- Holds a hand-swung prosthetic thumb firmly at either of two positions, 68° apart, and lets it click from one to the other.
- Datum: the thumb's swing axis and the cam's underside.
- Bolt on the axis: 5 mm. The cam slides along it but must not turn.
- Fixed slot in the palm: 3.2 mm wide, pointing at the axis, from 10.7 to 17 mm radius.
- Two rollers in the swinging bracket, opposite each other: 3 mm diameter, 4 mm long, lying along the radius, centred at 5 mm. They lie 75° from the slot in one position and 7° in the other, both counter-clockwise seen from above, the spring's side.
- Seated, the rollers reach 0.6 mm into the cam. A spring presses on its top with 125 N.
- Holding torque wanted: 0.6 N m without friction.
- Thousands of swings, little grease. 80 a year.

Rollers under 125 N would soon dent soft steel, so the cam is 420 stainless, hardened after cutting. The flat outline comes from 3 mm plate by laser, and the vees are milled.

The disc is 14.6 mm across, which covers the rollers out to 7 mm radius. Its bore is 5.1 mm, so it slides on the bolt. A tail 3 mm wide, reaching 15 mm from the axis, stands in the palm's slot and stops it turning. At 0.6 N m the tail carries about 0.6 / 0.0128 = 47 N, and about twice that with friction.

Two vee grooves cross the whole disc, at 7° and 75° from the tail. Their flanks stand at 45°, so the spring holds with 125 N x 5 mm = 0.6 N m. Each vee is 1.22 mm deep. The roller then touches both flanks and not the bottom, and 1.78 mm of steel remains above. Between the vees the rollers run on the flat underside.

The model, in FreeCAD:

```python
"""Thumb cam."""

import math
import FreeCAD as App
import Part
from FreeCAD import Vector

SWING_ANGLE = -115
SWING_RANGE = 68
BARREL_R = 7.3
BOLT_D = 5
CAM_T = 3
CAM_Z = 35.1
CAM_ANGLE = 80
CAM_TAIL = 15
CAM_LIFT = 0.6
ROLLER = (3, 4)
ROLLER_Z = CAM_Z + CAM_LIFT - ROLLER[0] / 2
CAM_VEE = ROLLER_Z + ROLLER[0] / math.sqrt(2) - CAM_Z


def across(corners, y0, y1):
    """A side outline (x, z), drawn out from y0 to y1."""
    points = [Vector(x, y0, z) for x, z in corners]
    face = Part.Face(Part.makePolygon(points + points[:1]))
    return face.extrude(Vector(0, y1 - y0, 0))


CAM_SEATS = [SWING_ANGLE - CAM_ANGLE - swing for swing in (0, SWING_RANGE)]

vee = [(0, CAM_VEE), (-CAM_VEE - 1, -1), (CAM_VEE + 1, -1)]
# The first seat runs out of the rim at both ends, the second ends in the tail
cutters = [
    across(vee, -BARREL_R - 1, BARREL_R + 1),
    across(vee, -BARREL_R, BARREL_R + 1),
]
run_out = Part.makeCone(CAM_VEE - 0.02, 0, CAM_VEE - 0.02, Vector(0, -BARREL_R, 0))

cam = Part.makeCylinder(BARREL_R, CAM_T)
cam = cam.fuse(Part.makeBox(CAM_TAIL, 3, CAM_T, Vector(0, -1.5, 0))).removeSplitter()
corners = [
    e for e in cam.Edges
    if abs(e.CenterOfMass.z - CAM_T / 2) < 1e-4 and abs(e.CenterOfMass.y) > 1
]
cam = cam.makeFillet(1, corners)
cam = cam.cut(Part.makeCylinder(BOLT_D / 2 + 0.05, CAM_T))

seats = [
    cutter.rotated(Vector(0, 0, 0), Vector(0, 0, 1), angle)
    for cutter, angle in zip(cutters, CAM_SEATS)
]
seats.append(run_out.rotated(Vector(0, 0, 0), Vector(0, 0, 1), CAM_SEATS[1]))
cam = cam.cut(seats).removeSplitter()

result = cam
Part.show(result)
```
